The wrist body joins forearm to head and houses two motors. Datum: wrist centre, x back along the forearm, y across.

At x 405 it bolts to a reducer's output: Ø160 spigot 3 deep, eight M10 on Ø128, and a Ø48 cable sleeve in the middle. The head's reducer seats at y 92, facing −y, on the axis x 0: Ø120 pilot, twelve M5 on Ø158.

Two motors, 80 square and 175 long, lie across at x 190 and 280 with their faces at y 104. They hang on plates that slide to tension belts, M5 at ±11, ±54. Belts run outside y 104. A cover over them, with its top at y 162, takes five M5; one over the wiring side takes four M4. A 6 mm pin clocks each reducer, and a 6 mm gauge hole marks the zero of each one's axis.

The head, Ø180, fills y −97 to 72; between y −92 and 15 its heel and a bump reach 114 mm from the axis. Its nose, Ø152, swings ±120° at 187 mm radius. The tool pulls 540 N, 325 mm ahead of centre, in any direction. IP54. 300 a year; weight out here costs payload.

Weight this far out loads every axis behind it, so I use A356, sand cast on cores. A round neck opens into a box about the motors, with walls of 7 to 9 mm. The box is open on one side for wiring; the motors enter there and reach their plates through a 178 × 88 window.

Only one cheek, 19 mm thick, runs forward to the head's reducer. The other side stays free, so the head can be opened there. With the load pulling sideways a bare cheek is too limp. Two 12 mm ribs among the belts, up to 46 mm high, and a gusset just outside the nose's sweep bring its sag to an estimated 0.25 mm.

The rear wall is 36 mm thick, for 25 mm of M10 thread below the spigot's seat: aluminium needs more than two diameters. Both sides and the rear are milled.

The model, in build123d:

```python
"""Wrist body."""

import functools
import math
from collections import namedtuple
from build123d import *

DRAFT = 1.2
STOCK = 3
LEAD_IN = 0.8
PITCH = {3: 0.5, 4: 0.7, 5: 0.8, 6: 1, 8: 1.25, 10: 1.5, 12: 1.75, 16: 2, 20: 2.5}
TAP_DRILL = {3: 2.5, 4: 3.3, 5: 4.2, 6: 5, 8: 6.8, 10: 8.5, 12: 10.2, 16: 14, 20: 17.5}
SMALL_PIN = (6, 14)
ZERO_HOLE = (6, 9)  # one on each side of an axis: a gauge with two pins enters both only at the axis's zero
Bolts = namedtuple("Bolts", "m pcd count start", defaults=[0])
Taps = namedtuple("Taps", "plane m depth points drill fine", defaults=[None, None])
Holes = namedtuple("Holes", "plane d depth points")
Reducer = namedtuple("Reducer", "od pilot back flange nose front out face bore case_bolts out_bolts")
R4 = Reducer(222, 182, 8, 20, 182, 46, 160, 60, 76, Bolts(8, 204, 8, 22.5), Bolts(10, 128, 8, 22.5))
R5 = Reducer(170, 120, 8, 12, 142, 34, 120, 54, 60, Bolts(5, 158, 12, 15), Bolts(8, 86, 10, 18))
SLEEVE4 = (48, 42, 127, 0.06)
SLEEVE4_SEAT = 16
J4_SPIGOT = 3
WRIST_REAR, WRIST_FLANGE_R, WRIST_FLANGE_FROM, WRIST_NECK_R, WRIST_WALL, WRIST_REAR_WALL = 405, 100, 384, 92, 8, 36
WRIST_BOX_X, WRIST_BOX_R, WRIST_BOX_HALF, WRIST_NEAR, WRIST_FAR = 235, 109, 98, -96, 104
WRIST_BOX_CORNER, FORK_HALF = 45, 84
FORK_R, FORK_INNER, FORK_BOSS_Y, J5_SEAT_Y, FORK_BORE_D = 93, 85, 74, 92, 172
FORK_GUSSET = [(73, 86), (140, 45), (190, 20), (190, 86)]  # just outside the sweep of the head's nose
FORK_RIB, FORK_RIB_AT, FORK_RIB_ANGLE, FORK_RIB_SIDE = (166, 12), (60, 58), 8.5, [(-32, 118), (10, 136), (60, 150), (150, 150)]  # under the belt cover
J5_MOTOR_X, J6_MOTOR_X, MOTOR_WINDOW = 190, 280, (178, 88)  # belts of 600 and 740
MOTOR_PLATE_SCREWS = [(x, z) for x in (-11, 11) for z in (-54, 54)]
SIDE_SCREWS = [(WRIST_BOX_X + x, z) for x in (-66, 66) for z in (-70, 70)]
BELT_COVER_SCREWS = [(-76, 0), (100, 76), (100, -76), (235, 69), (235, -69)]
HEAD_R = 90


def up(z, x=0, y=0):
    return Plane((x, y, z), (1, 0, 0), (0, 0, 1))


def near(y, x=0, z=0):
    return Plane((x, y, z), (1, 0, 0), (0, -1, 0))


def far(y, x=0, z=0):
    return Plane((x, y, z), (1, 0, 0), (0, 1, 0))


def fore(x, y=0, z=0):
    return Plane((x, y, z), (0, -1, 0), (-1, 0, 0))


def aft(x, y=0, z=0):
    return Plane((x, y, z), (0, 1, 0), (1, 0, 0))


def polar(r, angle, centre=(0, 0)):
    return centre[0] + r * math.cos(math.radians(angle)), centre[1] + r * math.sin(math.radians(angle))


def ring(bolts):
    return [polar(bolts.pcd / 2, bolts.start + 360 * k / bolts.count) for k in range(bolts.count)]


def moved(points, by):
    return [(x + by[0], y + by[1]) for x, y in points]


def flipped(points):
    """The same places, seen from the other side of the wall."""
    return [(x, -y) for x, y in points]


def pin_seat(plane, bolts, facing=False):
    """Midway between the first two screws, with x outward: in the plane, or in the face that lies against it."""
    mouth = plane.from_local_coords(polar(bolts.pcd / 2, bolts.start + 180 / bolts.count))
    return Plane(mouth, mouth - plane.origin, -plane.z_dir if facing else plane.z_dir)


def seats(plane, points=((0, 0),)):
    return [plane.location * Pos(x, y) for x, y in points]


def outline(points, radius=0):
    with BuildSketch() as sketch:
        turn = sum(a[0] * b[1] - a[1] * b[0] for a, b in zip(points, [*points[1:], points[0]]))
        Polygon(*(points if turn > 0 else points[::-1]), align=None)
        if radius:
            fillet(sketch.vertices(), radius)
    return sketch.face()


def rounded(width, height, radius, at=(0, 0)):
    return outline(moved([(-width / 2, -height / 2), (width / 2, -height / 2), (width / 2, height / 2), (-width / 2, height / 2)], at), radius)


def oval(length, width, at=(0, 0), angle=0):
    with BuildSketch() as sketch:
        with Locations(at):
            SlotOverall(length, width, rotation=angle)
    return sketch.face()


def prism(plane, face, height, draft=0):
    """The face raised from the plane (sunk, if the height is negative), leaning in by the draft."""
    face = face if face.normal_at().Z * height > 0 else -face
    way = plane.z_dir * height
    return Solid.extrude_taper(plane * face, way, draft) if draft else Solid.extrude(plane * face, way)


def turned(plane, profile):
    """A profile of (radius, height) revolved about the plane's normal."""
    return plane * Solid.revolve(Plane.XZ * outline(profile), 360, Axis.Z)


def rod(plane, d, start, end, at=(0, 0)):
    return plane * (Pos(*at, min(start, end)) * Solid.make_cylinder(d / 2, abs(end - start)))


def slab(x0, x1, y0, y1, z0, z1):
    return Solid.make_box(x1 - x0, y1 - y0, z1 - z0, Plane((x0, y0, z0)))


def cut(*solids):
    add(list(solids), mode=Mode.SUBTRACT)


def sink(plane, points, profile):
    tool = turned(Plane.XY, profile)
    cut(*[place * tool for place in seats(plane, points)])


def bore(plane, d, depth, points=((0, 0),), lead=0, above=0):
    """A flat-bottomed hole, which also clears what stands above the plane."""
    mouth = [(d / 2, -lead), (d / 2 + lead, 0)] if lead else [(d / 2, 0)]
    sink(plane, points, [(0, -depth), (d / 2, -depth), *mouth, *([(d / 2 + lead, above)] if above else []), (0, above)])


def drilled(plane, d, depth, points):
    sink(plane, points, [(0, -depth - 0.3 * d), (d / 2, -depth), (d / 2, 0), (0, 0)])


def pin_hole(plane, pin, points=((0, 0),)):
    """For half of a dowel."""
    return Holes(plane, pin[0], pin[1] / 2 + 1, points)


def zero_hole(plane):
    return Holes(plane, *ZERO_HOLE, [(0, 0)])


def reamed(*groups):
    for group in groups:
        drilled(*group)


def tapped(*groups):
    """Threads to their depth; the tap drill goes three pitches further, unless its depth is given."""
    for plane, m, depth, points, drill, fine in groups:
        r, drill = (m - fine if fine else TAP_DRILL[m]) / 2, drill or depth + 3 * (fine or PITCH[m])
        sink(plane, points, [(0, -drill - 0.6 * r), (r, -drill), (r, -depth), (m / 2, -depth), (m / 2, 0), (0, 0)])


def stepped(plane, chain):
    """A turned bore: (radius, height) from its mouth inward."""
    sink(plane, [(0, 0)], [(0, 0), *chain, (0, chain[-1][1])])


def lead_in(d, depth, z=0, lead=LEAD_IN):
    return [(d / 2 + lead, z), (d / 2, z - lead), (d / 2, z - depth)]


def gable(plane, stock, half=150):
    """All beyond a raw end face, which falls away to both sides of the parting, for draft."""
    low = stock - half * math.tan(math.radians(DRAFT))
    return plane * prism(near(200), outline([(-half, low), (0, stock), (half, low), (half, stock + 20), (-half, stock + 20)]), 400)


def tangent_angle(point, r, side):
    """Where a line from the point touches a circle about the origin."""
    return math.degrees(math.atan2(point[1], point[0]) + side * math.acos(r / math.hypot(*point)))


WRIST_SEAT = aft(WRIST_REAR)
WRIST_PLATE_SCREWS = [p for x in (J5_MOTOR_X, J6_MOTOR_X) for p in moved(MOTOR_PLATE_SCREWS, (x, 0))]


def box_outline(inset=0):
    with BuildSketch() as sketch:
        with Locations((WRIST_BOX_X, 0)):
            Circle(WRIST_BOX_R - inset)
            Rectangle(300, 2 * (WRIST_BOX_HALF - inset), mode=Mode.INTERSECT)
        fillet(sketch.vertices().filter_by(lambda v: abs(v.Y) > 1), WRIST_BOX_CORNER - inset)
    return sketch.face()


def box_taper(inset=0):
    """The box grows lower from its middle to the cheek."""
    half = [(-120, WRIST_BOX_HALF + 1 - inset), (0, WRIST_BOX_HALF + 1 - inset), (WRIST_FAR + STOCK + 1, FORK_HALF - 1 - inset)]
    return prism(aft(100), outline(half + flipped(half)[::-1]), 300)


def fork_outline(inset=0):
    """The cheek: round at J5, and running out into the motor box."""
    r, half, box = FORK_R + 2 - inset, FORK_HALF - inset, WRIST_BOX_R - 1 - inset
    corner = (WRIST_BOX_X + math.sqrt(box**2 - half**2), half)
    angle = tangent_angle(corner, r, 1)
    with BuildSketch() as sketch:
        with BuildLine():
            ThreePointArc(polar(r, angle), (-r, 0), polar(r, -angle))
            Line(polar(r, -angle), (corner[0], -half))
            ThreePointArc((corner[0], -half), (WRIST_BOX_X + box, 0), corner)
            Line(corner, polar(r, angle))
        make_face()
    return sketch.face()


def rib_feet(margin=0):
    length, width = FORK_RIB
    return [oval(length + 2 * margin, width + 2 * margin, (FORK_RIB_AT[0], side * FORK_RIB_AT[1]), -side * FORK_RIB_ANGLE) for side in (1, -1)]


@functools.cache
def wrist_skin(fork_from=FORK_INNER):
    with BuildPart() as skin:
        add([prism(near(0), box_outline(), WRIST_FLANGE_R, DRAFT), prism(far(0), box_outline(), WRIST_FAR + STOCK, DRAFT) & box_taper()])
        cheek = prism(far(0), fork_outline(), WRIST_FAR + STOCK, DRAFT)
        add(cheek & slab(-200, 400, fork_from, 200, -200, 200))
        add((cheek & prism(up(-100), outline(FORK_GUSSET), 200)) - rod(far(0), 2 * HEAD_R + 8, 0, FORK_INNER))
        side = prism(up(-100), outline([(FORK_RIB_SIDE[0][0], WRIST_FAR), *FORK_RIB_SIDE, (FORK_RIB_SIDE[-1][0], WRIST_FAR)]), 200)
        add([side & prism(far(WRIST_FAR + STOCK - 1), foot, 50, DRAFT) for foot in rib_feet()])
        add(rod(far(0), 2 * FORK_R - 2, FORK_BOSS_Y, FORK_INNER + 1))
        add(turned(aft(0), [(0, WRIST_BOX_X), (WRIST_NECK_R - 1, WRIST_BOX_X), (WRIST_NECK_R - 1, WRIST_FLANGE_FROM - 5), (WRIST_FLANGE_R - 3, WRIST_FLANGE_FROM), (WRIST_FLANGE_R, WRIST_FLANGE_FROM + 3),
                            (WRIST_FLANGE_R, WRIST_REAR + 6), (0, WRIST_REAR + 6)]))
        cut(gable(WRIST_SEAT, STOCK + 1))
    return skin.part


@functools.cache
def wrist_casting():
    with BuildPart() as casting:
        add(wrist_skin())
        room = prism(near(FORK_INNER + 3), box_outline(WRIST_WALL + 1), FORK_INNER + 20 - WRIST_NEAR) & box_taper(WRIST_WALL + 1)
        cut(room.cut(*[rod(near(WRIST_NEAR), 20, -14, 30, p) for p in SIDE_SCREWS]))
        cut(rod(aft(0), 2 * (WRIST_NECK_R - WRIST_WALL), WRIST_BOX_X, WRIST_REAR - WRIST_REAR_WALL))
        cut(turned(WRIST_SEAT, [(0, 9), (SLEEVE4[1] / 2, 9), (SLEEVE4[1] / 2, -J4_SPIGOT - SLEEVE4_SEAT - 3), (SLEEVE4[1] - 6, -WRIST_REAR_WALL), (0, -WRIST_REAR_WALL)]))
        cut(prism(far(FORK_INNER, WRIST_BOX_X), rounded(*MOTOR_WINDOW, 8), 40))
        cut(rod(far(0), FORK_BORE_D - 2 * STOCK, 60, J5_SEAT_Y - STOCK), rod(far(0), R5.pilot - 2 * STOCK, 60, WRIST_FAR + STOCK))
    return casting.part


WRIST_NEAR_TAPS = [Taps(near(J5_SEAT_Y), R5.case_bolts.m, 17, ring(R5.case_bolts)), Taps(near(WRIST_NEAR), 4, 8, SIDE_SCREWS)]
WRIST_FAR_TAPS = Taps(far(WRIST_FAR), 5, 14, WRIST_PLATE_SCREWS + BELT_COVER_SCREWS, 22)
WRIST_REAR_BORE = lead_in(R4.out, J4_SPIGOT) + lead_in(SLEEVE4[0], SLEEVE4_SEAT, -J4_SPIGOT)
WRIST_REAR_TAPS = Taps(WRIST_SEAT, R4.out_bolts.m, J4_SPIGOT + 25.5, ring(R4.out_bolts), J4_SPIGOT + 28)
J4_OUT_PIN, J5_CASE_PIN = pin_seat(fore(WRIST_REAR - J4_SPIGOT), R4.out_bolts, True), pin_seat(near(J5_SEAT_Y), R5.case_bolts)
WRIST_HOLES = [pin_hole(J4_OUT_PIN, SMALL_PIN), pin_hole(J5_CASE_PIN, SMALL_PIN), zero_hole(up(WRIST_FLANGE_R, WRIST_REAR - 9)), zero_hole(up(FORK_R + 0.2, 0, (J5_SEAT_Y + WRIST_FAR) / 2))]

with BuildPart() as wrist:
    add(wrist_casting())
    cut(slab(-200, 400, WRIST_FAR, 120, -120, 120).cut(*[prism(far(WRIST_FAR), foot, 20) for foot in rib_feet(0.6)]), slab(100, 360, -110, WRIST_NEAR, -120, 120), rod(WRIST_SEAT, 220, 0, 9))
    bore(near(FORK_BOSS_Y), FORK_BORE_D, J5_SEAT_Y - FORK_BOSS_Y)
    bore(near(J5_SEAT_Y), R5.pilot, WRIST_FAR - J5_SEAT_Y, lead=LEAD_IN)
    stepped(WRIST_SEAT, WRIST_REAR_BORE)
    tapped(*WRIST_NEAR_TAPS, WRIST_FAR_TAPS, WRIST_REAR_TAPS)
    reamed(*WRIST_HOLES)

result = wrist.part
```
